Right half of a drone's sealed body; 2,000 a year, IP55, as light as possible. x from the seam, y rearward, z up from the nose.
- Left half: four posts with faces at x −3, for 1.6 x 6 screws with a sealing patch under the head, at y/z −8.5/104, 10.5/77, −5.5/54, 10.5/28.
- Half-openings at the seam. Front: 9.6 rings at z 36 and 104; 50 x 7.4 heat sink at z 70; 25.5 x 17 bezel at y −12.6, z 14.3, facing 40° down. Back: 11 x 8 key at z 59.
- Heat-sink bar: hold its back at y −18.5, near both rings. A gasket between its front and the shells, squeezed by 0.45, seals the openings for rings and heat sink.
- Frame edge, y 0–1.5: hold at z 58 (x 14.2) and z 102 (x 15.1), where it has notches 1.2 high and 1.8 deep.
- USB socket 9 x 3.3 at y 0, z 39, face x 13.4; cover 17.8 x 8.3, strap anchored at y −12.
- Air vent at y 6.5, z 66.
- Collar: neck radius 17.5, z 114–116.
- Folded blades sweep outside radius 26 at z 100, 28 at z 75.

A thin, tough, closed skin in this number points to injection-moulded polycarbonate with a 1.0 wall. The mould opens along x, so every post, rib and well points that way.

Front and back are shallow arcs. Left alone they would meet 29 out, in the path of the folded blades. A flat channel along the flank, 14.5 to 16.4 from the seam, cuts those corners off.

Along the back seam the inner half of the wall is cut back 1.1 deep for the other half's lip, so water meets a step and sealant, not a straight gap. In front, where openings take up most of the seam, the halves only butt, with sealant between them. Four tubes run to x −3. Each has a 3.4 well for the screw head and a 1.8 hole through a 1.4 floor, which leaves 4.6 of screw for the left post. The patch under the screw's head seals that hole.

Pairs of ribs hold the frame's edge at both heights, and a cross rib between each pair enters the frame's notch, so the frame can't slide up or down. Two catches press the heat-sink bar forward against its gasket. The USB socket sits in a recess, so its cover lies sheltered. The vent is a plain 2 mm hole in a flat place, where a membrane can stick.

The model, in CadQuery:

```python
"""Right shell."""

import math
import cadquery as cq

SIDES = (1, -1)
DRAFT = 0.7
CLEAR = 1.8
HEAD_WELL = 3.4
WALL = 1.0
NOSE_ROWS = [(0, 5.5, 7), (1.2, 8, 9.5), (2.8, 10.3, 12), (5.3, 13, 15), (11, 16.8, 19.5), (17, 19.4, 22.5), (24, 21.5, 25)]
BARREL_ROWS = [NOSE_ROWS[-1], (38, 22.8, 28), (57, 24, 29.5), (75, 24.3, 29.2), (89, 23.8, 27.5), (103, 22.7, 23.6), (112, 22, 22.2)]
SHOULDER_ROWS = [BARREL_ROWS[-1], (114.2, 17.5, 17.6), (116, 17.5, 17.6)]
CHIN_Z, SHOULDER_Z, SHELL_TOP = NOSE_ROWS[-1][0], BARREL_ROWS[-1][0], SHOULDER_ROWS[-1][0]
FLOOR_LOW, FLOOR_HIGH = 14.5, 16.4  # the blade channel's floor, at chin and shoulder
CHANNEL = [(CHIN_Z - 2, 17.4), (97, 13.2), (104, 16.6), (SHELL_TOP + 2, 16.6)]  # height, half width of the floor
CHANNEL_LEAN = 0.3
CHEEK = [(5, 0), (10.6, 11), (FLOOR_LOW, CHIN_Z)]  # the arc that narrows the nose: half width, height
NOSE_DOWN, NOSE_RIM = 40, 1.5  # the camera's tilt, and the flat rim round its bezel
NOSE_BEVEL = (7, 9.5, 15, 11)  # its depth, and its run at the sides, above and below
NOSE = cq.Plane(
    origin=(0, -12.6, 14.3),
    xDir=(1, 0, 0),
    normal=(0, -math.cos(math.radians(NOSE_DOWN)), -math.sin(math.radians(NOSE_DOWN))),
)
BEZEL_W = 17
BEZEL_L = 25.5
STEREO_Z, STEREO_BASE = 70, 68
STEREO_EYES = [STEREO_Z + s * STEREO_BASE / 2 for s in SIDES]
EYE_D = 9.6
SLOT_W, SLOT_L = 7.4, 50
LAP, SCREW_FACE = 1.0, -3  # the halves' lap joint, and where their bosses meet
SHELL_SCREWS = [(-8.5, 104), (10.5, 77), (-5.5, 54), (10.5, 28)]  # y, z
PORT_Z, PORT_W, PORT_H, USB_W, USB_H = 39, 18, 8.5, 9, 3.3
PORT_X = 13.4
STRAP_W = 4
ANCHOR_Y = -12
ANCHOR_D = 2
VENT_Y = 6.5
VENT_Z = 66
VENT_D = 2
KEY_Z = 59
KEY_W = 11
KEY_H = 8
BAR_BACK = -18.5
BAR_END = 12
CATCH_X = 4.4
CATCH_T = 1.2
CATCH_D = 2.3
FRAME_T = 1.5
FRAME_KEYS = (58, 102)


def box(xs, ys, zs):
    """A block between two limits along each axis."""
    size = [abs(b - a) for a, b in (xs, ys, zs)]
    return cq.Workplane("XY", origin=(min(xs), min(ys), min(zs))).box(*size, centered=False)


def post(at, way, d, length, draft=DRAFT):
    """A round boss or core pin that is d across at its free end."""
    at, way = cq.Vector(*at), cq.Vector(*way)
    if draft:
        return cq.Solid.makeCone(d / 2 + length * math.tan(math.radians(draft)), d / 2, length, at, way)
    return cq.Solid.makeCylinder(d / 2, length, at, way)


def rib(plane, width, thickness, height):
    """A drafted rib that stands on the plane and has these sizes at its crest."""
    grow = 2 * height * math.tan(math.radians(DRAFT))
    return cq.Workplane(plane).rect(width + grow, thickness + grow).extrude(height, taper=DRAFT)


def inward(points, depth):
    """A (size, height) outline that rises, moved square to itself toward the axis."""
    moved = []
    for k, (size, z) in enumerate(points):
        (a, za), (b, zb) = points[max(k - 1, 0)], points[min(k + 1, len(points) - 1)]
        run = math.hypot(b - a, zb - za)
        moved.append((size - depth * (zb - za) / run, z + depth * (b - a) / run))
    return moved


def floor_x(z):
    return FLOOR_LOW + (FLOOR_HIGH - FLOOR_LOW) * (z - CHIN_Z) / (SHOULDER_Z - CHIN_Z)


def barrel_section(z, depth, radius):
    tip = math.sqrt(2 * radius * depth - depth**2)
    return (
        cq.Workplane("XY", origin=(0, 0, z))
        .moveTo(-tip, 0)
        .threePointArc((0, -depth), (tip, 0))
        .threePointArc((0, depth), (-tip, 0))
        .close()
        .val()
    )


def flank_cuts(inset):
    """What is taken off the right flank: the blade channel and the cheek of the nose."""
    outlines = []
    for out in (0, 18):
        edge = [(floor_x(z) - inset + out, half + inset + out * CHANNEL_LEAN, z) for z, half in CHANNEL]
        points = edge + [(x, -y, z) for x, y, z in edge[::-1]]
        outlines.append(cq.Wire.makePolygon([cq.Vector(*p) for p in points], close=True))
    channel = cq.Workplane(obj=cq.Solid.makeLoft(outlines, True))
    low, middle, high = CHEEK
    arc = [(low[0] - 1.2 * inset, low[1]), (middle[0] - 1.07 * inset, middle[1]), (high[0] - inset, high[1])]
    cheek = (
        cq.Workplane("XZ")
        .moveTo(*arc[0])
        .threePointArc(arc[1], arc[2])
        .lineTo(30, CHIN_Z + 4)
        .lineTo(30, -1)
        .lineTo(arc[0][0], -1)
        .close()
        .extrude(30, both=True)
    )
    return [channel, cheek]


def nose_cut(inset):
    """What is taken off the nose to leave the camera's oval face."""
    rim = 2 * (NOSE_RIM - 0.3 * inset)
    ovals = []
    for depth, side, above, below in ((0, 0, 0, 0), NOSE_BEVEL):
        ovals.append(
            cq.Workplane(NOSE)
            .workplane(offset=-inset - depth)
            .pushPoints([(0, (above - below) / 2)])
            .slot2D(BEZEL_L + rim + above + below, BEZEL_W + rim + 2 * side, 90)
            .val()
        )
    mound = cq.Solid.makeLoft(ovals)
    return cq.Workplane(NOSE).workplane(offset=-inset - 6).rect(60, 80).extrude(26 + inset).cut(mound)


def hull(inset=0.0):
    """The fuselage as one solid, or the room that lies so far inside its skin."""
    nose = inward([(d, z) for z, d, r in NOSE_ROWS], inset)
    nose = [(z, d, r - (d0 - d)) for (d, z), (_, d0, r) in zip(nose, NOSE_ROWS)]
    barrel = [(z, d - inset, r - inset) for z, d, r in BARREL_ROWS]
    nose[0], nose[-1] = (inset, *nose[0][1:]), barrel[0]
    shoulder = [(z - drop * inset, d - inset, r - inset) for (z, d, r), drop in zip(SHOULDER_ROWS, (0.62, 0.62, -1))]
    barrel[-1] = shoulder[0]
    lofts = [
        cq.Solid.makeLoft([barrel_section(*row) for row in rows], rows is shoulder)
        for rows in (nose, barrel, shoulder)
    ]
    part = cq.Workplane(obj=lofts[0]).union(lofts[1]).union(lofts[2])
    for cut in flank_cuts(inset):
        part = part.cut(cut).cut(cut.rotate((0, 0, 0), (0, 0, 1), 180))
    return part.cut(nose_cut(inset))


def shell_openings():
    """The openings that both halves share: stereo rings, slot, nose bezel and power key."""
    front = (
        cq.Workplane("XZ", origin=(0, -20, 0))
        .pushPoints([(0, z) for z in STEREO_EYES])
        .circle(EYE_D / 2 + 0.2)
        .pushPoints([(0, STEREO_Z)])
        .slot2D(SLOT_L + 0.3, SLOT_W + 0.3, 90)
        .extrude(6)
    )
    nose = cq.Workplane(NOSE).workplane(offset=-WALL - 0.1).slot2D(BEZEL_L + 0.1, BEZEL_W + 0.1, 90).extrude(2)
    key = cq.Workplane("XZ", origin=(0, 20, KEY_Z)).slot2D(KEY_W, KEY_H).extrude(-6)
    return [front, nose, key]


def shell_ribs():
    """Two keys for the frame, and two catches that hold the heat-sink bar against its gasket."""
    wall = lambda x, y, z: cq.Plane(origin=(x, y, z), xDir=(0, 1, 0), normal=(-1, 0, 0))
    ribs = []
    for z in FRAME_KEYS:
        foot = floor_x(z) - WALL / 2
        ribs.append(rib(wall(foot, FRAME_T / 2, z), FRAME_T + 1, 1.0, 2.2))
        ribs += [rib(wall(foot, FRAME_T / 2 + s * (FRAME_T / 2 + 0.6), z), 1.0, 6, 2.2) for s in SIDES]
    seat, clear = BAR_BACK + 0.02, BAR_END / 2 + 0.3
    room = (
        cq.Workplane("XY")
        .polyline([(0, -30), (clear, -30), (clear, seat), (CATCH_X + 0.4, seat), (CATCH_X, seat + 0.3), (0, seat + 0.3)])
        .close()
        .extrude(SHELL_TOP)
    )
    inside = hull(WALL / 2)
    for z, s in zip(STEREO_EYES, SIDES):
        catch = rib(wall(18, BAR_BACK + CATCH_D - 4, z + s * 1.4), 8, CATCH_T, 18 - CATCH_X)
        ribs.append(catch.intersect(inside).cut(room))
    return ribs


def screw_wells():
    """The wells for the screw heads in the right half."""
    return [post((20, y, z), (-1, 0, 0), HEAD_WELL, 20 - SCREW_FACE - 1.4, 0.6) for y, z in SHELL_SCREWS]


def port_recess(grow=0):
    strap = STRAP_W + 0.2 + 2 * grow
    port = cq.Workplane("YZ", origin=(PORT_X - grow, 0, PORT_Z)).slot2D(PORT_W + 2 * grow, PORT_H + 2 * grow).extrude(3)
    anchor = cq.Workplane("YZ", origin=(PORT_X - grow, ANCHOR_Y / 2, PORT_Z)).slot2D(-ANCHOR_Y + strap, strap).extrude(3)
    return port.union(anchor)


def make_right_shell():
    part = hull().intersect(box((0, 30), (-30, 30), (-1, 120)))
    part = part.cut(hull(WALL / 2 - 0.02).intersect(box((-1, LAP + 0.1), (1.9, 30), (-1, SHOULDER_Z - 0.9))))
    part = part.cut(hull(WALL))
    for opening in shell_openings():
        part = part.cut(opening)
    for shell_rib in shell_ribs():
        part = part.union(shell_rib)
    for y, z in SHELL_SCREWS:
        foot = floor_x(z) - WALL / 2
        part = part.union(post((foot, y, z), (-1, 0, 0), HEAD_WELL + 2, foot - SCREW_FACE, 0.6))
        part = part.cut(post((SCREW_FACE, y, z), (1, 0, 0), CLEAR, 2, 0))
    part = part.union(port_recess(1.0).intersect(box((0, floor_x(PORT_Z) - WALL / 2), (-20, 20), (0, 60))))
    for well in screw_wells():
        part = part.cut(well)
    part = part.cut(port_recess())
    port_holes = (
        cq.Workplane("YZ", origin=(PORT_X, 0, 0))
        .pushPoints([(0, PORT_Z)])
        .slot2D(USB_W + 0.1, USB_H + 0.1)
        .pushPoints([(ANCHOR_Y, PORT_Z)])
        .circle(ANCHOR_D / 2)
        .extrude(-2)
    )
    part = part.cut(port_holes)
    return part.cut(post((floor_x(VENT_Z) + 1, VENT_Y, VENT_Z), (-1, 0, 0), VENT_D, WALL + 2, 0))


result = make_right_shell()
```
